Hot grease drips from a grill head into this removable cup, which must hold at least 0.2 litre. It hangs in a level 0.8 mm sheet, in a slot 89 mm wide that has a round end and opens to the rear. Two lugs stand 5 mm high on the slot's edges, starting 18 mm behind the cup's axis, and the cup has to settle in front of them. The user lifts it by 6 mm and draws it back under a bar whose lower edge is 18.9 mm above the sheet. Gas cylinders pass 59 mm below the sheet. It is used outdoors, and 4,000 are made a year.

A round cup fits the slot's end and can be spun from one blank, so it has no seam to leak. I use aluminium 3003, 0.6 mm thick, spun over a split mandrel and trimmed.

The body is 88 mm across, 0.5 mm clear of the slot on each side. A rolled bead carries the cup on the sheet. The lugs' near corners are √(44.5² + 18²) = 48 mm from the axis, so the bead must stay under 96 mm to drop in front of them. At 95 mm it does, and it still overlaps the sheet by 3 mm a side.

To the bead the cup holds π × 43.4² × 42 mm³ = 0.25 litre. It hangs about 44 mm below the sheet, 15 mm clear of a passing cylinder. The rim stands 8 mm above the sheet, so 14 mm when lifted, and passes the bar. The bottom corner has a 4 mm radius, which suits spinning.

The model, in OpenSCAD:

```openscad
// Grease cup.

$fn = 96;

RIM_D = 91;
BEAD_D = 95;
BEAD_R = 1.8;
CUP_RIM = 2.5;
CUP_D = 88;
CUP_H = 52;
CUP_R = 4;
CUP_T = 0.6;
BEAD_UNDER = acos(1 - (BEAD_D - CUP_D) / (4 * BEAD_R));
BEAD_OVER = acos(1 - (BEAD_D - RIM_D) / (4 * BEAD_R));
BEAD_Z = CUP_H - CUP_RIM - 2 * BEAD_R * (sin(BEAD_UNDER) + sin(BEAD_OVER));

r = (CUP_D - CUP_T) / 2;

// Points of an arc from angle a to angle b, without its last point.
function arc_points(centre, radius, a, b) =
    let (n = ceil($fn * abs(b - a) / 360))
    [for (i = [0 : n - 1])
        let (t = a + (b - a) * i / n)
        centre + radius * [cos(t), sin(t)]];

// The bead's three arcs, going up, at a distance outside the middle of the wall.
function bead_points(side) =
    let (
        x = (BEAD_D - CUP_T) / 2 - BEAD_R,
        z = BEAD_Z + 2 * BEAD_R * sin(BEAD_UNDER),
        rim_r = (RIM_D - CUP_T) / 2
    )
    concat(
        arc_points([r + BEAD_R, BEAD_Z], BEAD_R - side, 180, 180 - BEAD_UNDER),
        arc_points([x, z], BEAD_R + side, -BEAD_UNDER, BEAD_OVER),
        arc_points([rim_r + BEAD_R, CUP_H - CUP_RIM], BEAD_R - side, 180 + BEAD_OVER, 180),
        [[rim_r + side, CUP_H - CUP_RIM]]
    );

// One face of the wall, from the axis to the rim.
function wall_points(side) = concat(
    [[0, CUP_T / 2 - side]],
    arc_points([r - CUP_R, CUP_T / 2 + CUP_R], CUP_R + side, -90, 0),
    [[r + side, CUP_T / 2 + CUP_R]],
    bead_points(side),
    [[(RIM_D - CUP_T) / 2 + side, CUP_H]]
);

module cup() {
    outer = wall_points(CUP_T / 2);
    inner = wall_points(-CUP_T / 2);

    rotate_extrude($fn = 240)
        polygon(concat(
            // outside, from the axis to the rim
            outer,
            // inside, from the rim back to the axis
            [for (i = [len(inner) - 1 : -1 : 0]) inner[i]]
        ));
}

cup();
```
